Each motor of a micro quadcopter stands in a stack of three of these, on a seat below. The stack joins the lift-out core to the cage.

- Motor can: 6.0 mm across, 12 mm long, waxed, standing on the seat. Datum: its axis and the seat's top.
- Seat: 8.2 mm across.
- A circuit board crosses the can 7.3 mm above the seat. The stack must stay below it.
- Two 0.4 mm leads come out under the can toward the craft's middle and rise 4.9 mm from the axis. The motor must come out upward with them attached.
- Grip: the stack must resist 0.08 N of thrust with ample margin, yet let go well before the board's own 7 N grip on the can.
- The can enters from above.
- Mass counts. 120 a year.

What is asked for is a light clip that a motor can be pushed out of, wires and all. A closed ring would trap the leads and its grip would depend on hundredths of a millimetre. A slit ring springs. I make the slit 2 mm wide, facing inward, so the leads pass.

The ring is plywood, 8.2 mm across and 2 mm thick; three make 6 mm and stay 1.3 mm below the board. The bore is 5.8 mm, so the 6 mm can opens it by up to 0.2 mm. I estimate about 3 N for the stack, to be tested: far above the thrust and under half the board's grip.

The laser cuts the outline with a small bore, and a drill brings it to size in a nest that stops the ring from springing. A 0.3 mm chamfer at the top leads the can in.

The model, in build123d:

```python
"""Collar ring. Centred by the can that it grips. Its slit looks inward and passes the leads, so the core lifts out with its motors wired."""

from build123d import *

LEAD_IN = 0.3
COLLAR_D = 8.2
COLLAR_T = 2
COLLAR_BORE = 5.8                           # drilled: the slit rings spring open on the waxed can and hold about 3 N a motor
LEAD_GAP = 2
bore = COLLAR_BORE

with BuildPart() as ring:
    with BuildSketch():
        Circle(COLLAR_D / 2)
        Circle(bore / 2, mode=Mode.SUBTRACT)
    extrude(amount=COLLAR_T)
    chamfer(ring.edges().group_by(Axis.Z)[-1].sort_by(SortBy.RADIUS)[0], LEAD_IN)
    Box(COLLAR_D, LEAD_GAP, COLLAR_T, align=(Align.MAX, Align.CENTER, Align.MIN), mode=Mode.SUBTRACT)

result = ring.part
```
